- Covers a group of drain slots from outside, under a pool robot's dirt tray.
- Shut while the robot works, when pressure inside is slightly lower. Opens by itself as the robot is lifted out, with 50 mm of water above it.
- Datum: centre of the slot group on the tray's flat underside, mm.
- Slots: six, 4 x 23, together covering 18 (X) x 49 (Y).
- Fixing points: two spigots, 4.6 dia and 1.2 high, at x = 16, y = ±18. A screw with a 7 mm washer closes on each.
- Pool floor: 16 below.
- Chlorinated or salted water, sand, sun.
- 60,000 needed yearly.

A rubber sheet can be both valve and hinge, so this is a flat piece of 1.5 mm silicone, cut with a steel-rule die. Silicone stays soft in treated water.

It measures 36 x 58 mm and overlaps the slots by at least 4 mm on the free sides. Two 4.8 mm holes fit over the spigots. The washers stop on the spigots and squeeze the sheet from 1.5 to 1.2 mm, so a hard-driven screw cannot crush it.

The slots open about 540 mm². With 50 mm of water above, 0.27 N pushes down about 12 mm from the washers. For silicone of 2 MPa stiffness, that bends the free edge down by 10 mm or more, a wide opening. In water the sheet weighs next to nothing, so it lies flat until the robot is lifted.

The model, in build123d:

```python
"""Drain flap, the right way up. The brief's datum lies at (76, 68, 1.5) here; the upper face, z = 1.5, meets the tray."""

import math
from build123d import *

STRIP_X = 92
RUBBER_T = 1.5
DRAIN = (76, 68)
DRAIN_PITCH = 36
SPIGOT_D = 4.6
SIGNS = (1, -1)


def tan(degrees):
    return math.tan(math.radians(degrees))


def oblong(length, width, r, x=0, y=0):
    return [(x + a * length / 2, y + b * width / 2, r) for a, b in ((1, 1), (-1, 1), (-1, -1), (1, -1))]


def runs(corners, inset):
    """Start, middle and end of the arc at each corner of an outline that is moved in by inset."""
    points, arcs = [Vector(x, y) for x, y, r in corners], []
    for k, p in enumerate(points):
        a, b = (p - points[k - 1]).normalized(), (points[(k + 1) % len(points)] - p).normalized()
        turn = math.atan2(a.cross(b).Z, a.dot(b))
        side, inward = math.copysign(1, turn), Vector(-a.Y - b.Y, a.X + b.X).normalized()
        r, p = max(corners[k][2] - side * inset, 0.3), p + inward * inset / math.cos(turn / 2)
        reach = r * abs(math.tan(turn / 2))
        arcs.append((p - a * reach, p + inward * side * r * (1 / math.cos(turn / 2) - 1), p + b * reach))
    return arcs


def outline(corners, z=0, inset=0):
    arcs = [[p + Vector(0, 0, z) for p in arc] for arc in runs(corners, inset)]
    return Wire([e for a, b in zip(arcs, arcs[1:] + arcs[:1]) for e in (Edge.make_three_point_arc(*a), Edge.make_line(a[2], b[0]))])


def drafted(corners, z0, z1, draft=0, inset=0):
    """The outline at z0, carried up or down to z1 while it narrows by the draft angle."""
    if not draft:
        return Solid.extrude(Face(outline(corners, z0, inset)), (0, 0, z1 - z0))
    return Solid.make_loft([outline(corners, z0, inset), outline(corners, z1, inset + abs(z1 - z0) * tan(draft))], ruled=True)


DRAIN_SCREWS = [(STRIP_X, DRAIN[1] + s * DRAIN_PITCH / 2) for s in SIGNS]
DRAIN_FLAP = oblong(36, 58, 3, DRAIN[0] + 5, DRAIN[1])
edge = DRAIN_FLAP
thick = RUBBER_T
holes = DRAIN_SCREWS

with BuildPart() as piece:
    add(drafted(edge, 0, thick))
    with Locations(*holes):
        Hole(SPIGOT_D / 2 + 0.1)

result = piece.part
```
